- What it does: covers the sitting face of a padded seat on a home strength machine.
- Under it: a foam pad on a board. Seen from above, the pad is 330 mm long and tapers from 270 mm in front to 215 mm behind, measured to sharp corners, which are then rounded to 32 mm. Its top is 57 mm above the board's underside, and the upper edge is rounded to 6 mm.
- Beside it: a border strip covers the pad's sides and is sewn to this part all round, with a 4 mm piping cord in the seam.
- Load: a user of up to 1,300 N, sliding on and off in sports clothes.
- Sweat and wiping with household cleaner.
- 2,000 needed each year.

Sweat and wiping rule out woven cloth, so the panel is 1 mm PVC leathercloth. The user's weight is spread to about 0.016 MPa, so rubbing and the seam matter more than strength.

The panel covers the flat top and the 6 mm rounded edge and ends there, 51 mm above the board's underside. The seam and its piping therefore lie at the side of the pad, where nobody sits on them. With the seam on top, the thighs would rub across it.

Because the panel turns down by only 6 mm, it can be cut flat in one piece, without darts. The cloth stretches round the edge and the 32 mm corners. A further 6 mm all round goes into the seam. Fitted, the panel measures 332 x 266 mm.

CAD program (OpenSCAD, mm):

```openscad
// Seat top.

$fn = 96;

SEAT_L = 330;
SEAT_FRONT = 270;
SEAT_REAR = 215;
SEAT_R = 32;
SEAT_EDGE = 6;
BOARD = 12;
FOAM = 45;
VINYL = 1;
SEAT_SEAM = BOARD + FOAM - SEAT_EDGE;

eps = 0.01;

// the sides taper from the front at -x to the rear at +x
taper = (SEAT_FRONT - SEAT_REAR) / 2 / SEAT_L;

// y of the corner centre that lies SEAT_R inside the tapered side
function corner_y(x) =
    (SEAT_FRONT + SEAT_REAR) / 4 - taper * x - SEAT_R * sqrt(1 + taper * taper);

// round post with a filleted top edge
module seat_corner(grow = 0) {
    r = SEAT_EDGE + grow;
    profile = concat(
        [[0, 0], [SEAT_R + grow, 0]],
        [for (i = [0 : 24])
            [SEAT_R - SEAT_EDGE + r * cos(i * 90 / 24),
             SEAT_SEAM + r * sin(i * 90 / 24)]],
        [[0, BOARD + FOAM + grow]]
    );
    rotate_extrude($fn = 192)
        polygon(profile);
}

module seat_pad(grow = 0) {
    hull()
        for (sx = [-1, 1], sy = [-1, 1]) {
            x = sx * (SEAT_L / 2 - SEAT_R);
            translate([x, sy * corner_y(x), 0])
                seat_corner(grow);
        }
}

module below_seam() {
    translate([-SEAT_L, -SEAT_FRONT, -eps])
        cube([2 * SEAT_L, 2 * SEAT_FRONT, SEAT_SEAM + eps]);
}

difference() {
    seat_pad(VINYL);
    seat_pad();
    below_seam();
}
```
